Behind the nose of an indoor robot sits a laser scanner that must see ahead and to both sides, over more than 180 degrees. Visitors shouldn't see it. Design the window that closes the gap in front of it.

Zero is the upper edge of the nose panel. The gap runs from there up to a shelf at +20 mm, and the beam is at +10. The panel is 2 mm aluminium and wraps round the front. Inside it measures 576 mm across, its two corners have a 40 mm radius, and its sides run back to 124 mm behind the inner front face. On its inside the flanges of two sensors, one on each side, reach up to -9.5 mm.

The beam is infrared. Expect fingers, cleaning cloths and light knocks. One per robot, 120 a year.

The scanner has to look through the part while people can't, so the material comes first: black acrylic that passes infrared. One strip round the whole nose keeps joints out of the beam.

I laser cut a strip 28.5 mm high from 2 mm sheet and bend it hot over a form at the two corners. The sheet keeps the thickness in front of the scanner even. For 120 a year the form is all the tooling it needs.

Its outer face follows the inside of the nose panel, 1 mm away at the front and both sides: 574 mm across, 39 mm corners, sides to the panel's end. The gap is for black double-sided foam tape 1 mm thick, which also gives a little where a hot bend is slightly off. At the panel's full 576 mm, the strip would leave no room for the bond. The strip starts at -9 mm, which gives a 9 mm lap for bonding and stays 0.5 mm above the sensors' flanges. It ends at +19.5 mm, so the shelf doesn't press on it. No hole or screw weakens the acrylic.

The model, in CadQuery:

```python
"""Lidar band. Black acrylic that passes infrared; it laps inside the nose panel (fascia).
z = 0 is the floor; the panel's upper edge, zero in the brief, is at z = 139."""

import cadquery as cq

SHEET_T = 2
BASE_X = 290
NOSE_Y, NOSE_END, CORNER_R = -8, 118, 42
FASCIA_TOP = 139
LIP_Z = 159
BAND_T = 2
LAP = 9
TAPE_T = 1  # double-sided foam tape between panel and band


def block(z, half, front, back, r, height):
    """Block with its two front corners rounded."""
    return (
        cq.Workplane("XY", origin=(0, front, z))
        .box(2 * half, back - front, height, centered=(True, False, False))
        .edges("|Z and <Y")
        .fillet(r)
    )


def wrap(z, half, front, back, t, r, height):
    """Strip that runs across the front and round both corners; r is the outer radius."""
    return block(z, half, front, back, r, height).cut(block(z, half - t, front + t, back, r - t, height))


result = wrap(
    FASCIA_TOP - LAP,
    BASE_X - SHEET_T - TAPE_T,
    NOSE_Y + SHEET_T + TAPE_T,
    NOSE_END,
    BAND_T,
    CORNER_R - SHEET_T - TAPE_T,
    LIP_Z - 0.5 - FASCIA_TOP + LAP,
)
```
